Four of these posts carry the upper deck of a small quadcopter above its arms. The front two also hold a soft camera mount.

- 25 mm between the plates, square at both ends.
- An M3 bolt enters 5 mm from below and is tightened to 0.8 N m; an M3 screw enters 5.5 mm from above. The lower plate is laminate with a 3.1 mm hole.
- The post is held by hand while the bolt is started.
- The camera mount's sleeves are pushed on from above. Their bore is 5.4 mm near the ends and 5.1 mm at a neck 15.5 mm up, and they should be stretched by about 0.2 mm at the ends.
- Outdoor use on wet grass, with frequent crashes.
- As light as is sensible.
- 4,000 a year, all alike.

Stretching a 5.4 mm sleeve by 0.2 mm makes the ends 5.6 mm across. They stay at that size for 4.5 mm and are knurled, which gives both the sleeve and the fingers a grip.

Between them the post tapers to a 4.8 mm waist. That saves mass, and the sleeve's 5.1 mm neck stands clear of it, so the grip lies at the ends.

I turn it from 7075-T6 bar: light, strong in the thread, and anodised against the wet. Threads run 8 mm deep from each end, leaving room beyond both screws, and a 2.5 mm bore joins them.

At 0.8 N m the bolt pulls with about 0.8 / (0.2 x 0.003) = 1,300 N. The end face, 5 mm across inside its 0.3 mm chamfer, presses on the laminate with about 110 MPa, which phenolic bears flatwise.

CAD program (CadQuery, mm):

```python
"""Standoff. Waisted, with a grip at each end."""

import cadquery as cq

STANDOFF_H = 25
STANDOFF_D, STANDOFF_WAIST, STANDOFF_GRIP, STANDOFF_TAPER, STANDOFF_CHAMFER = 5.6, 4.8, 4.5, 2.5, 0.3
STANDOFF_THREAD, TAP_DRILL = 8, 2.5  # depth of the threads and the bore between them

# The lathe knurls both grips; they are drawn smooth
grip, waist = STANDOFF_D / 2, STANDOFF_WAIST / 2
half = [(1.5, 0), (grip - STANDOFF_CHAMFER, 0), (grip, STANDOFF_CHAMFER), (grip, STANDOFF_GRIP), (waist, STANDOFF_GRIP + STANDOFF_TAPER)]
bore = [(TAP_DRILL / 2, STANDOFF_THREAD), (1.5, STANDOFF_THREAD)]

result = (
    cq.Workplane("XZ")
    .polyline(half + [(r, STANDOFF_H - z) for r, z in (bore + half)[::-1]] + bore)
    .close()
    .revolve(360, (0, 0, 0), (0, 1, 0))
)
```
